On a robot's sheet-steel front panel a memory card, 44 mm wide and 3.4 mm thick, sticks out 6 mm through an opening of 58 x 7 mm. Protect it from knocks and dust, but let a technician take it out with a screwdriver. Measured from the card's middle, the socket behind the panel has M3 threads at 41 mm to either side, at the card's height, and the two screws in them, which alone hold the socket, pass through the panel. A neighbouring connector begins 50 mm to the left, and a screw head 46 mm to the right. Sixty a year are needed.

Sixty small covers a year don't justify a mould, and a box this narrow is awkward to fold from sheet, so I mill it from 6061. The body is 73 mm wide, 12 mm high and 12 mm deep. From behind, a pocket of 70 x 9 mm leaves walls of 1.5 mm; it is larger than the panel's opening all round, and its 10.5 mm depth leaves over 4 mm in front of the card. The pocket's 3 mm corners suit a 6 mm cutter.

Two ears, 1.5 mm thick, take the M3 screws at 41 mm. The body ends at 36.5 mm, so a 5.6 mm pan head clears it by 1.7 mm. Over the ears the cover is 90 mm wide, which fits between connector and screw.

The ears lie 6 to 7.5 mm off the panel. Flat on it, they would share the socket's only two screws: whoever took the cover off to reach the card would also let the socket come loose behind the panel, and a new card would push it away. So two M3 hexagon posts, 6 mm high and 5.5 mm across flats, take the place of those screws. They screw through the panel into the socket and hold it while the cover is off; their corners clear the body by 1.3 mm. The ears sit on them, under M3 x 5 pan screws that reach 3.5 mm into the posts. The posts are tightened with a spanner, harder than these screws, so that they don't turn out with them.

CAD program (build123d, mm):

```python
"""Card cover."""

from math import radians, tan
from build123d import *

UP = (0, 0, 1)
FRONT = (1, 0, 0)
RIGHT = (0, 1, 0)


def grid(xs, ys):
    return [(x, y) for x in xs for y in ys]


def pair(half, middle=0):
    return (middle - half, middle + half)


CLEARANCE = {3: 3.4, 4: 4.5, 5: 5.5, 6: 6.6, 8: 9}
CARD_SCREWS = grid(pair(41), [0])
CARD_COVER = (73, 12, 12)
CARD_POST = 6  # height of the hexagon posts, which hold the socket and carry the ears
CUT = Mode.SUBTRACT
HANGING = (Align.CENTER, Align.CENTER, Align.MAX)


def spot(way, level, point=(0, 0)):
    """A place on the face at `level` that looks along `way`; `point` gives the other two coordinates."""
    axis = [abs(w) for w in way].index(1)
    at = [*point[:axis], level, *point[axis:]]
    return Location(Plane(origin=at, x_dir=RIGHT if axis == 0 else FRONT, z_dir=way))


def spots(way, level, points):
    return [spot(way, level, point) for point in points]


def outline(*corners):
    """A polygon; a corner's third number rounds it."""
    with BuildSketch() as shape:
        Polygon(*[corner[:2] for corner in corners], align=None)
        for a, b, radius in [corner for corner in corners if len(corner) == 3]:
            fillet(shape.vertices().sort_by_distance((a, b, 0))[0], radius)
    return shape.sketch


def panel(a, b, radius=0):
    """A rectangle between two spans."""
    corners = [(a[0], b[0]), (a[1], b[0]), (a[1], b[1]), (a[0], b[1])]
    return outline(*[(*corner, radius) if radius else corner for corner in corners])


def prism(axis, span, sketch, mode=Mode.ADD):
    """Extrudes a sketch, drawn in the other two coordinates, along an axis."""
    plane, way = {"x": (Plane.YZ, FRONT), "y": (Plane.XZ, RIGHT), "z": (Plane.XY, UP)}[axis]
    extrude(Pos(Vector(way) * min(span)) * (plane * sketch), amount=abs(span[1] - span[0]), dir=way, mode=mode)


def drill(way, level, points, d, depth, point=False):
    """Holes; a blind one ends in the drill's 118 degree point."""
    with Locations(*spots(way, level, points)):
        Cylinder(d / 2, depth, align=HANGING, mode=CUT)
        if point:
            with Locations((0, 0, -depth)):
                Cone(0, d / 2, d / 2 / tan(radians(59)), align=HANGING, mode=CUT)


wide, high, deep = CARD_COVER
with BuildPart() as cover:
    prism("z", (0, deep), panel(pair(wide / 2), pair(high / 2), 1))
    prism("z", (CARD_POST, CARD_POST + 1.5), panel(pair(CARD_SCREWS[1][0] + 4), pair(high / 2), 4))  # the ears
    prism("z", (0, deep - 1.5), panel(pair(wide / 2 - 1.5), pair(high / 2 - 1.5), 3), CUT)  # room for the card
    drill(UP, CARD_POST + 1.5, CARD_SCREWS, CLEARANCE[3], 1.5)

result = cover.part
```
